A motor shaft drives the first stage of a planetary gearbox through this gear.

- Reduce by about 3.7 to 1 in a fixed ring of 46 teeth, module 0.5, pressure angle 20°.
- Mesh with three evenly spaced planets of 14 teeth, 3.5 mm wide, on pins at 8.0 mm radius. Their profile shift is 0.2.
- Stations run forward from the ring's rear face. The planets lie from 1.0 to 4.5 mm.
- The shaft's seat is knurled, 3 mm over its crests, and runs from 0.2 to 4.7 mm.
- Pass through a washer of 10.6 mm bore at 0.6 to 0.9 mm. In front, a recess of 10.6 mm diameter in the carrier ends at 5.25 mm.
- Transmit 0.15 N m when the motor stalls.
- The finished gearbox is pushed over this gear from the front, and the teeth must find each other unseen.
- Greased for life, 100,000 a year.

With 17 teeth the stage reduces by 1 + 46 / 17 = 3.71. The sum of 46 and 17 divides by three, so the planets can be evenly spaced.

Unshifted teeth would mesh at (17 + 14) x 0.25 = 7.75 mm, but the planets' pins stand at 8.0 mm. A profile shift of 0.36, with the planets' 0.2, makes up the difference. The gear is then 9.8 mm over its tips and clears the washer by 0.4 mm all round.

A stalled motor loads each mesh with 0.15 / 3 / 0.00425 = 11.8 N. Over the planets' 3.5 mm this gives 11.8 / (3.5 x 0.5) x 3 = 20 MPa in the tooth root, taking 3 as the form factor. Sintered steel carries this easily, and straight teeth press to shape without cutting.

The gear is 4.5 mm wide, the full length of the seat. Its 2.93 mm bore presses over the 3 mm knurl, with 2.3 mm of steel left under the teeth. The tips are chamfered over the front 0.3 mm to lead the planets in.

CAD program (FreeCAD, mm):

```python
"""Pinion. z runs forward from its rear end, which sits 0.2 mm in front of the ring's rear face."""

import math
import FreeCAD as App
import Part
from FreeCAD import Vector

PINION_BORE = 2.93
MODULE = 0.5
PRESSURE = 20
THINNING = 0.03
SUN_TEETH = (17, 11)
SUN_SHIFT = 0.36
TIP_CUT = 0.03
PINION_W = 4.5
TOOTH_LEAD = 0.3


def polar(r, degrees):
    return Vector(r * math.cos(math.radians(degrees)), r * math.sin(math.radians(degrees)), 0)


def toothed(teeth, shift, inner, outer, thinning):
    """An involute outline between two radii, with a tooth on +x."""
    base, pitch = MODULE * teeth / 2 * math.cos(math.radians(PRESSURE)), 360 / teeth
    foot = max(base, inner + 0.25 * MODULE)

    def half(r):  # the tooth's half angle at that radius
        a, b = math.radians(PRESSURE), math.acos(base / r)
        return math.degrees((math.pi / 2 + 2 * shift * math.tan(a) - thinning / MODULE) / teeth + math.tan(a) - a - math.tan(b) + b)

    flank = [(r, half(r)) for r in (foot, 0.6 * foot + 0.4 * outer, outer)]
    edges = []
    for middle in (k * pitch for k in range(teeth)):
        rising = [polar(r, middle - a) for r, a in flank]
        falling = [polar(r, middle + a) for r, a in reversed(flank)]
        next_foot = polar(foot, middle + pitch - half(foot))
        edges.append(Part.Arc(*rising).toShape())
        edges.append(Part.Arc(rising[-1], polar(outer, middle), falling[0]).toShape())
        edges.append(Part.Arc(*falling).toShape())
        edges.append(Part.Arc(falling[-1], polar(inner, middle + pitch / 2), next_foot).toShape())
    return Part.Face(Part.Wire(edges))


def gear(teeth, shift, thinning=THINNING):
    r = MODULE * (teeth / 2 + shift)
    return toothed(teeth, shift, r - 1.25 * MODULE, r + MODULE - TIP_CUT, thinning)


def pointed(teeth, length):
    """Spur teeth whose tips are chamfered at the front end."""
    r = max(math.hypot(v.X, v.Y) for v in teeth.Vertexes)
    wheel = teeth.extrude(Vector(0, 0, length))
    start = Vector(0, 0, length - TOOTH_LEAD)
    ring = Part.makeCylinder(r + 1, TOOTH_LEAD, start)
    ring = ring.cut(Part.makeCone(r - 0.15, r - TOOTH_LEAD - 0.15, TOOTH_LEAD, start))
    return wheel.cut(ring)


bore = PINION_BORE

pinion = pointed(gear(SUN_TEETH[0], SUN_SHIFT), PINION_W)
pinion = pinion.cut(Part.makeCylinder(bore / 2, PINION_W))

result = pinion
Part.show(result)
```
